Design the front half (x > 0) of a lit, 60 mm ball handle on a thrown toy; it glows through one side window facing +X, and 2 mm of rubber covers the rest. From the ball's centre, with Z pointing away from the hub, a neck's ledge grips it between z = −28.2 and −25.6, with a 22 mm throat and a slot 3 mm wide to stop turning. Inside go a 25.4 × 1 mm lamp board at z = −22.2, with a notch 1.8 mm wide at +X from 11.25 mm radius outward; an electrode ring at z = 10.4 with a 5 mm ear at +X reaching 22.9 mm radius and, 60° to each side of it, a 12 mm leg that runs down the wall; and a 29.4 mm end window whose 32.4 mm flange lies at z = 19.6 to 21. Four 1.2 mm wires leave through the throat and must not tug on their solder. The rear half joins at x = 0, and its windows lap over this one outside 28.1 mm radius. Loads are 450 N across the ball and 90 N of pull; 300,000 a year.

The shell must pass light and carry the blow, so it is moulded in opal PC. At the stem, 450 N × 28 mm = 12.6 N m over 655 mm³ gives about 19 MPa, against PC's yield of about 60, if both halves bend as one ring. Glued only at the dowels, the halves can slide on each other; at worst each bends alone, and 6.3 N m over 148 mm³ gives 43 MPa. So the whole parting is glued, clear of the wires. The blow shears the stem's joint by at most 2 × 450 N over the ring's 148 mm², or 6 MPa; the glue must hold at least 12 MPa on PC, and not craze it.

Sharp corners between the stem and its shoulder and flange can triple the stress, so 0.5 mm rounds join them; at a stress factor of about 2, that leaves 38 MPa. Bevels of about 0.4 mm ease the keys into the shoulder in the same way. At the flange, the keys' corners are still sharp: the neck's slot keeps the ledge off the keys, but the flange beside them pulls on them, and three times 19 MPa is 57, hardly under yield. They need the same bevels there before the mould is cut. The rear half's designer is asked for the same rounds and bevels, and the neck's designer for 0.6 mm bevels along the edges of the ledge's throat and slot, to clear them.

Under the rubber, the shell has a 28 mm outer radius and a 2.4 mm wall. The window rises to 30 mm, flush with the rubber, and is hollowed from behind, down to z = −19, so that it stays about as thick as the rest there. Its foot below that is solid and up to about 5 mm thick, so it cools last and may sink; the gate belongs at its edge, on the 28 mm surface, where the rubber hides the mark and the stem's stressed corners are clear of it, and packing must last until the foot sets. Below, a hard shoulder and a 2.4 mm flange enclose the neck's ledge, and half of each key stands between them.

Ledges locate board, electrode and end window; they slope by 2° because they lie along the pull. The stem's floor holds half of a 1 mm slot that pinches the wires. Two hollow dowels, 5.2 mm thick and 5 mm long, centre the rear half for gluing.

The model, in CadQuery:

```python
"""Ball front."""

import cadquery as cq
from math import cos, radians, sin, sqrt, tan

BALL_R = 30
DRAFT = 0.6  # degrees, on walls, ribs and pins
SLOPE = 2  # degrees, on round flanges and ledges that lie along the pull
RIB = 1.5
FIT = 0.15  # play a side between mouldings
PILOT_FIT = 0.1  # the same, where one locates the other
FAR = 60  # beyond every wall
WEB, BALL_WALL = 2, 2.4
CORE_R = BALL_R - WEB
BALL_IN = CORE_R - BALL_WALL
BALL_BASE, BASE_R = -25.6, 14  # a hard shoulder that stands on the neck; the rubber ends beside it, in the neck's cup
STEM_R, STEM_FLANGE_R, STEM_FLANGE, STEM_END = 11, 13.4, 2.4, -30.6
STEM_ROUND = 0.5  # where the stem meets shoulder and flange; the neck's ledge needs bevels of 0.6 to clear it
STEM_KEY_R, STEM_KEY = 13, 3  # two keys on the parting
WINDOW = [(0, 10), (9, 9.6), (16.3, 7.4), (19.8, 3), (20.4, -2), (19.2, -9), (16.5, -16), (13, -21.2), (10, -24.4), (6, -27.4), (0, -28.6)]  # half a side window: across, along the arm
WINDOW_TAPER, WINDOW_TOP_TAPER = 3, 25  # degrees; the top edges of the back windows must leave the mould sideways
POCKET_BOTTOM = -19
END_R = 14.7
END_FLANGE_R, END_FLANGE_Z, END_FLANGE = 16.2, 19.6, 1.4
DOWEL_Y, DOWEL_Z, DOWEL_R, DOWEL_L = 16.5, 15.2, 2.6, 5  # two hollow dowels, glued in sockets, centre the halves; the whole parting is glued too, clear of the wires
DOWEL_BORE = 1.5
LEDGE = 1.4
STRIP_BEND = 0.5
ELECTRODE_LEDGE_R = 21.7
EAR_W = 5
LEG_R = 24.55
LEG_BEND = 68
LEG_FLAT = 1
ELECTRODE_Z = STRIP_BEND + (LEG_R - STRIP_BEND) * cos(radians(LEG_BEND)) + LEG_FLAT * sin(radians(LEG_BEND))
LAMP_T = 1
LAMP_Z = -22.2
LAMP_LEDGE_R = 11.7
LAMP_KEY, LAMP_KEY_R = 1.5, 11.4
ARM_WAYS = 4
WIRE_PITCH = 1.25
WIRE_GRIP = 1


def slope(run, angle=SLOPE):
    return abs(run) * tan(radians(angle))


def height(sphere_r, r):
    return sqrt(sphere_r**2 - r**2)


DOWELS = [cq.Location((0, side * DOWEL_Y, DOWEL_Z), (0, 1, 0), 90) for side in (1, -1)]


def at_dowels(part):
    """The part at both dowels, its z along the pull."""
    return cq.Workplane(obj=cq.Compound.makeCompound([part.val().moved(place) for place in DOWELS]))


def sphere(r, bearing=0):
    """A sphere with its seam at this bearing."""
    return cq.Workplane("XY").sphere(r).rotate((0, 0, 0), (0, 0, 1), bearing)


def turned(points):
    """A closed profile of (radius, z) points, revolved about z."""
    return cq.Workplane("XZ").polyline(points).close().revolve(360, (0, 0), (0, 1))


def pin(r, z0, z1, draft=DRAFT):
    """A round boss or core pin: radius r at z0, growing by the draft toward z1."""
    return turned([(0, z0), (r, z0), (r + slope(z1 - z0, draft), z1), (0, z1)])


def rib(length, width, z0, z1, draft=DRAFT):
    """A rib or slot: length x width at z0, growing by the draft toward z1."""
    more = 2 * slope(z1 - z0, draft)
    return (
        cq.Workplane("XY")
        .workplane(offset=z0)
        .rect(length, width)
        .workplane(offset=z1 - z0)
        .rect(length + more, width + more)
        .loft(ruled=True)
    )


def band(edge, root, z0, z1):
    """A round flange or ledge: z0 to z1 at its free edge, and thicker toward its root."""
    more = slope(root - edge)
    return turned([(edge, z0), (root, z0 - more), (root, z1 + more), (edge, z1)])


def window_outline(depth, inset=0):
    """The front window's outline in the plane x = depth; on the ball's skin it passes through WINDOW."""
    half, top = [], WINDOW[0][1]
    for across, along in WINDOW:
        below_skin = sqrt(BALL_R**2 - across**2 - along**2) - depth
        taper = WINDOW_TAPER + (WINDOW_TOP_TAPER - WINDOW_TAPER) * min(max(1.4 * along / top, 0), 1) * (not inset)
        outward = cq.Vector(across, along - (top + WINDOW[-1][1]) / 2).normalized()
        way = cq.Vector(0, 1) if along > 0 else outward
        point = cq.Vector(across, along) + way * (below_skin * tan(radians(taper))) - outward * inset
        half.append((point.x, point.y))
    points = half[::-1] + [(-x, y) for x, y in half[1:-1]]
    return cq.Workplane("YZ").workplane(offset=depth).spline(points, periodic=True, makeWire=True).val()


def window_prism(inset=0):
    outlines = [window_outline(depth, inset) for depth in (BALL_R / 4, BALL_R + 1)]
    return cq.Workplane(obj=cq.Solid.makeLoft(outlines, True))


def under_base():
    """All that lies below the ball's shoulder, which is a flat cone for draft."""
    rim = height(BALL_R, BALL_BASE)
    return turned([(0, BALL_BASE - slope(rim)), (2 * rim, BALL_BASE + slope(rim)), (2 * rim, -FAR), (0, -FAR)])


def ball_body():
    """The ball under its rubber as one solid, with its keyed stem and the raised window."""
    return (
        window_prism()
        .intersect(sphere(BALL_R, 60))
        .union(sphere(CORE_R, 60))
        .union(pin(BASE_R, -BALL_R, 0, 0))
        .cut(under_base())
        .union(pin(STEM_R, STEM_END + 1, 0, 0))
        .union(band(STEM_FLANGE_R, 0, STEM_END, STEM_END + STEM_FLANGE))
        .edges()
        .filter(lambda e: e.geomType() == "CIRCLE" and abs(e.radius() - STEM_R) < 1e-4)
        .fillet(STEM_ROUND)
        .union(rib(STEM_KEY, 2 * STEM_KEY_R, BALL_BASE - STEM_ROUND, BALL_BASE, 45))  # bevels between the keys and the shoulder
        .union(
            cq.Workplane("XY")
            .box(STEM_KEY, 2 * STEM_KEY_R, BALL_BASE - STEM_END, centered=(True, True, False))
            .translate((0, 0, STEM_END + 1))
        )
    )


def ball_room(boss):
    """The ball's inside, less the dowels' bosses and the ledges for lamp board, electrode and end window; the stem's floor pinches the wires."""
    lamp_top, bore, ledge_top = LAMP_Z + LAMP_T + 2 * PILOT_FIT, STEM_R - BALL_WALL, ELECTRODE_Z - 0.05
    ledge = band(ELECTRODE_LEDGE_R, BALL_R, ledge_top - LEDGE, ledge_top).intersect(  # under the electrode's ear
        cq.Workplane("XY").box(2 * BALL_R, 2 * EAR_W, FAR, centered=(False, True, True))
    )
    return (
        sphere(BALL_IN, 90)
        .cut(band(LAMP_LEDGE_R, BALL_R, lamp_top, lamp_top + LEDGE))
        .cut(ledge)
        .cut(band(END_R - 0.3, BALL_R, END_FLANGE_Z - 0.2 - LEDGE, END_FLANGE_Z - 0.2))
        .cut(at_dowels(boss))
        .union(band(END_FLANGE_R + FIT, 0, END_FLANGE_Z - PILOT_FIT, END_FLANGE_Z + END_FLANGE + PILOT_FIT))
        .union(pin(END_R + FIT, END_FLANGE_Z, BALL_R + 1, 0))
        .union(band(bore, 0, STEM_END + STEM_FLANGE, LAMP_Z))
        .union(rib(WIRE_GRIP, ARM_WAYS * WIRE_PITCH + FIT, STEM_END - 1, LAMP_Z, 0))
    )


def dowel_cores(r, start, way):
    """The holes in the dowels' bosses; they end just inside the ball's wall."""
    return at_dowels(pin(r, start, way * FAR / 2, -DRAFT)).intersect(sphere(BALL_IN + 0.6))


above_bottom = cq.Workplane(
    cq.Plane(origin=(0, 0, POCKET_BOTTOM), xDir=(1, 0, slope(1)), normal=(-slope(1), 0, 1))
).box(2 * FAR, 2 * FAR, FAR, centered=(True, True, False))
pocket = window_prism(BALL_WALL + 0.4).intersect(sphere(BALL_R - BALL_WALL, 90)).intersect(above_bottom)

lamp_key = (  # key for the lamp board
    cq.Workplane("XY")
    .box(BALL_R, LAMP_KEY, 3, centered=(False, True, True))
    .translate((LAMP_KEY_R, 0, LAMP_Z))
)
ear_ribs = (  # ribs beside an ear of the electrode
    cq.Workplane("XY")
    .pushPoints([(ELECTRODE_LEDGE_R - 0.3, side * (EAR_W / 2 + FIT + RIB / 2), ELECTRODE_Z + 0.4) for side in (1, -1)])
    .box(BALL_R, RIB, 2, centered=(False, True, True))
)
room = ball_room(pin(DOWEL_BORE + RIB, 0, FAR / 2)).cut(lamp_key).cut(ear_ribs).union(pocket)

front = cq.Workplane("XY").box(FAR, 2 * FAR, 2 * FAR, centered=(False, True, True))
ball = (
    ball_body()
    .intersect(front)
    .cut(room)
    .union(at_dowels(pin(DOWEL_R, 0, -DOWEL_L, -DRAFT)))
    .cut(dowel_cores(DOWEL_BORE, -DOWEL_L, 1))
)

result = ball
```
